Design the tyre for a small warehouse robot's drive wheel. The floor is concrete, dusty and sometimes damp; the robot runs at 2 m/s in both directions and turns on the spot.

It goes on a steel ring, 102 mm across and 51 mm wide. Round its middle the ring has a waist of 93 mm diameter, 16 mm wide at the floor and opening to 31 mm at the top. Flat metal flanges, 104 mm across, close against both side faces of the ring, 25.5 mm from the middle. The axle stands 64 mm above the floor.

One wheel may carry 1,470 N, and drives with up to 10 N m. The tyre must not turn or creep on its ring. We build 10,000 a year.

Grip on damp dust calls for edges and for channels that take the dirt, so the tread is cut into blocks. Natural rubber is pressed and vulcanised straight onto the primed ring. At 10 N m the bond sees about 200 N over some 16,000 mm², so it has ample reserve, and rubber in the waist holds the tyre sideways.

The outside is 128 mm for the given axle height. Width is 51 mm, flush with the ring, so the flanges close on flat sides.

There are four rows of twenty blocks. Three grooves run round the tyre, and cross grooves slant by 11°, so a block's edge meets the floor gradually and not all at once. Grooves are 2.5 mm deep, which leaves 10.5 mm of solid rubber over the ring's rim.

Groove walls lean 15°, which helps the tread segments of the mould to pull free. Block corners and edges are rounded, 1.4 and 0.8 mm, except at the tyre's sides, where the outer rows are cut off square.

The model, in CadQuery:

```python
"""Tyre."""

from math import cos, degrees, radians, sin, tan
import cadquery as cq

TYRE_D = 128
TYRE_W = 51
BLOCKS = 20
RING_GROOVE_PITCH = 12.5
GROOVE_DEPTH, GROOVE_DRAFT = 2.5, 15
RING_GROOVE_FLOOR, CROSS_GROOVE_FLOOR = 1.2, 1
BLOCK_CORNER, BLOCK_EDGE = 1.4, 0.8
GROOVE_SLANT = 11
RING_D = 102
WAIST_D, WAIST_W, WAIST_TOP_W = 93, 16, 31  # keys the tyre


def half_section(points):
    """A profile of (radius, z) points to revolve about Z."""
    return cq.Workplane("XZ").polyline(points).close()


def ring_outside():
    """The ring's outside, from one end to the other: the tyre is moulded onto it."""
    half = [(WAIST_D / 2, WAIST_W / 2), (RING_D / 2, WAIST_TOP_W / 2), (RING_D / 2, TYRE_W / 2)]
    return [(r, -z) for r, z in reversed(half)] + half


def block_outline(height, left, right):
    """A tread block's outline, this high over the grooves' floor, between two ring grooves; X runs round the tyre and Y across it."""
    lean, slant, half_pitch = tan(radians(GROOVE_DRAFT)), tan(radians(GROOVE_SLANT)), radians(180 / BLOCKS)
    floor = TYRE_D / 2 - GROOVE_DEPTH
    half = floor * sin(half_pitch) - CROSS_GROOVE_FLOOR / 2 - height * tan(radians(GROOVE_DRAFT) - half_pitch)
    sides = [y + way * (RING_GROOVE_FLOOR / 2 + height * lean) for y, way in ((left, 1), (right, -1))]
    points = [(way * half - slant * y, y) for way, y in ((-1, sides[0]), (1, sides[0]), (1, sides[1]), (-1, sides[1]))]
    outline = cq.Sketch().polygon(points + points[:1]).vertices().fillet(BLOCK_CORNER).reset()
    return outline.moved(cq.Location(cq.Vector(0, 0, floor * cos(half_pitch) + height)))


def tread_block(left, right):
    tread = cq.Workplane("XY").cylinder(TYRE_W, TYRE_D / 2).rotate((0, 0, 0), (0, 0, 1), 180)
    return (
        cq.Workplane("YZ")
        .placeSketch(*[block_outline(height, left, right) for height in (-1, GROOVE_DEPTH + 2)])
        .loft()
        .intersect(tread)
        .faces(">X")
        .edges()
        .fillet(BLOCK_EDGE)
    )


floor, half = TYRE_D / 2 - GROOVE_DEPTH, RING_GROOVE_PITCH / 2

# The outer rows run on past the tyre's sides, and are trimmed there.
blocks = cq.Workplane("XY")
for row, left, right in ((-3, -2 * half, half), (-1, -half, half), (1, -half, half), (3, -half, 2 * half)):
    turn = -degrees(row * half * tan(radians(GROOVE_SLANT)) / (TYRE_D / 2))
    blocks = blocks.union(
        tread_block(left, right).rotate((0, 0, 0), (0, 0, 1), turn).translate((0, 0, row * half))
    )
blocks = blocks.intersect(cq.Workplane("XY").cylinder(TYRE_W, TYRE_D))

tread = (
    cq.Workplane("XY")
    .polarArray(0, 0, 360, BLOCKS)
    .eachpoint(lambda loc: blocks.val().moved(loc))
)
tyre = (
    half_section([(floor, TYRE_W / 2), (floor, -TYRE_W / 2)] + ring_outside())
    .revolve(360, (0, 0, 0), (0, 1, 0))
    .union(tread)
)

result = tyre
```
